Each crutch of our exoskeleton has a lamp in the nose of its grip, which tells wearer and helpers what state the machine is in. The bare LED can only be seen well from straight ahead. I want a cover that makes it visible from the side as well, and that is pleasant if a hand or a door frame meets it.

The grip's nose is a tube, 38 mm outside and 30 inside, open at the end and free inside for at least 10 mm. The LED is a standard 5 mm type with a 5.8 mm collar, 8.6 mm from the collar's back to its tip. It should be held by the cover, with its wires leading back into the grip. The part gets wiped with a wet cloth now and then. Two a year.

To be seen from the side, the light must leave through a thick, slightly cloudy body rather than a thin window. The dome is therefore solid clear PETG. Filament printing suits it: the layers scatter the light, and two pieces need no mould.

Outside it continues the grip at 38 mm for 7 mm, then closes in a 19 mm radius, so there is no edge to catch a hand. It stands 26 mm proud in all.

A spigot of 29.7 mm, 5 mm long, enters the 30 mm tube with 0.15 mm of room a side for glue, which also keeps the wet out. The part is printed standing on this spigot, so the visible surface never touches the bed. The shoulder round the spigot then overhangs by 4.15 mm, 5 mm above the bed, and is printed on support. Its marks are trimmed flat and lie hidden against the tube's end.

The LED goes into a 5.1 mm hole, 9 mm deep from the spigot's end. Printed holes come out tight, so this one is cleared with a 5.1 mm drill. Its collar stops on that face, and its tip ends inside the dome, where the light can spread in all directions. A drop of glue at the collar keeps it from slipping back, and is put on before the dome goes into the grip.

The part in OpenSCAD (millimetres):

```openscad
// Dome.

$fn = 96;

GRIP_D = 35;
DOME_L = 26;

// Spreads the light of the state lamp.
module dome() {
    r = GRIP_D / 2 + 1.5;
    steps = $fn / 4;
    rotate_extrude()
        polygon(concat(
            [[r, 0], [r - 4.15, 0], [r - 4.15, -5], [2.55, -5], [2.55, 4], [0, 4]],
            [for (i = [steps:-1:0])
                let (a = 90 * i / steps)
                [r * cos(a), DOME_L - r + r * sin(a)]]
        ));
}

dome();
```
